In a small planetary gear, three planets turn on hardened 4 mm pins that stand in a carrier, and this part holds the pins' free ends so that they don't lean under 300 N each. Taking the carrier's face as zero and its axis as centre, the pins stand at radius 13.5, 120 degrees apart, and end at 10.0 in a 0.2 chamfer; midway between them, at radius 15.8, three spacer sleeves of 4 mm outside diameter end at 8.5 mm and take M2 countersunk screws. Thrust washers of 10 mm outside diameter run against its underside, a sun gear 7.4 mm across turns in the middle, and the housing leaves a recess 39.8 mm wide with its floor at 10.5 mm; we need 40,000 a year, running in grease.

A flat ring does the whole job, so it is blanked and pierced from 1.5 mm mild steel in a compound die.

- **Width.** The washers cover radii 8.5 to 18.5. A bore of 17 and an outside of 38.5 back them fully, and leave 0.65 to the recess.
- **Thickness.** The ring takes at most half of each pin's load, 150 N. On 4 mm by the 1.1 left between the lead-in and the pin's own chamfer that is 34 MPa, low for this steel. Its top lies at 10.0, 0.5 below the housing.
- **Pin holes.** They are reamed to 3.97 for a press fit, since a pierced hole isn't true enough. A small chamfer underneath leads the pins in.
- **Screw holes.** They are 2.2 and countersunk, so that no head stands up into the gap.

CAD program (CadQuery, mm):

```python
"""Carrier ring. z = 0 is its underside, 8.5 above the carrier's face; z points away from the carrier."""

import math
import cadquery as cq

MODULE = 0.5
SUN_TEETH = 12
PLANET_TEETH = 42
PLANETS = 3
ORBIT_R = MODULE * (SUN_TEETH + PLANET_TEETH) / 2
NEEDLE_D = 4
SPACER_R = 15.8
SPACER_ID = 2.2
PRESS = 0.03
TIE_T = 1.5
TIE_OD = 38.5
TIE_ID = 17
SPIGOT_LEAD_IN = 0.2


def sin(angle):
    return math.sin(math.radians(angle))


def cos(angle):
    return math.cos(math.radians(angle))


def polar(r, angle):
    return r * cos(angle), r * sin(angle)


PLANET_ANGLES = [90 + k * 360 / PLANETS for k in range(PLANETS)]
PLANET_PINS = [polar(ORBIT_R, angle) for angle in PLANET_ANGLES]
SPACERS = [polar(SPACER_R, angle + 180 / PLANETS) for angle in PLANET_ANGLES]


def countersink(size):
    """The diameter of the seat of an ISO 10642 head in a face."""
    return 2.24 * size + 0.1


tie = (
    cq.Workplane("XY")
    .circle(TIE_OD / 2)
    .circle(TIE_ID / 2)
    .extrude(TIE_T)
    .faces(">Z")
    .workplane()
    .pushPoints(PLANET_PINS)
    .hole(NEEDLE_D - PRESS)
    .faces("<Z")
    .edges(cq.selectors.RadiusNthSelector(0))
    .chamfer(SPIGOT_LEAD_IN + PRESS / 2)
    .faces(">Z")
    .workplane()
    .pushPoints(SPACERS)
    .cskHole(SPACER_ID, countersink(2), 90)
)

result = tie
```
